- Joins two mitred aluminium rails at the corner of an 800 mm square mirror frame, out of sight.
- It lies in the rails' rear channels, which are 15 mm wide before painting. Two coats of paint, each 0.07 mm thick, take 0.28 mm off that width.
- Datum: the point where the two channels' centre lines cross. Each rail has M3 threads on its centre line, 22 and 52 mm from there, in a floor 3 mm thick.
- From channel floor to back sheet there is 8.2 mm, and a 3.5 mm cable must pass behind the bracket and its screws.
- Worst load: the 12 kg mirror lifted by one rail, 59 N at each of two corners.
- Dry indoor air. Four per mirror, 1,200 a year.

The cable leaves 8.2 - 3.5 = 4.7 mm for plate and screw heads. A flat L of 2 mm steel with 1.65 mm heads takes 3.65 mm.

Each leg is 14 mm wide. In the painted channel, 14.7 mm wide, that leaves 0.7 mm of play, so thick paint does not jam it. The 4 mm holes give an M3 screw 0.5 mm all round, which takes up small errors in the mitres. The bracket therefore does not square the frame by itself; that is done before the screws are tightened.

Mild steel S235 is enough. With all 59 N at the far screw, the leg sees 59 x 52 / 64 mm³ = 48 MPa. The legs are 70 mm long overall and end 11 mm beyond the last hole's centre.

The blank is laser cut, tumbled to take off the burr and zinc plated. It needs no bend and no thread, and it fits either way up.

The part in OpenSCAD (millimetres):

```openscad
// Corner bracket.

$fn = 96;

bracket_l = 70;
bracket_w = 14;
bracket_t = 2;
bracket_holes = [22, 52];  // with play in the twice-coated rear channel
m3_clear = 4;
corner_r = 1;
eps = 0.01;

module outline() {
    // outer corners, then the inner one
    offset(r = corner_r) offset(delta = -corner_r)
        offset(r = -corner_r) offset(delta = corner_r)
            translate([-bracket_w / 2, -bracket_w / 2])
                union() {
                    square([bracket_l, bracket_w]);
                    square([bracket_w, bracket_l]);
                }
}

module bracket() {
    difference() {
        linear_extrude(height = bracket_t) outline();

        for (a = bracket_holes, p = [[a, 0], [0, a]])
            translate([p[0], p[1], -eps])
                cylinder(d = m3_clear, h = bracket_t + 2 * eps);
    }
}

bracket();
```
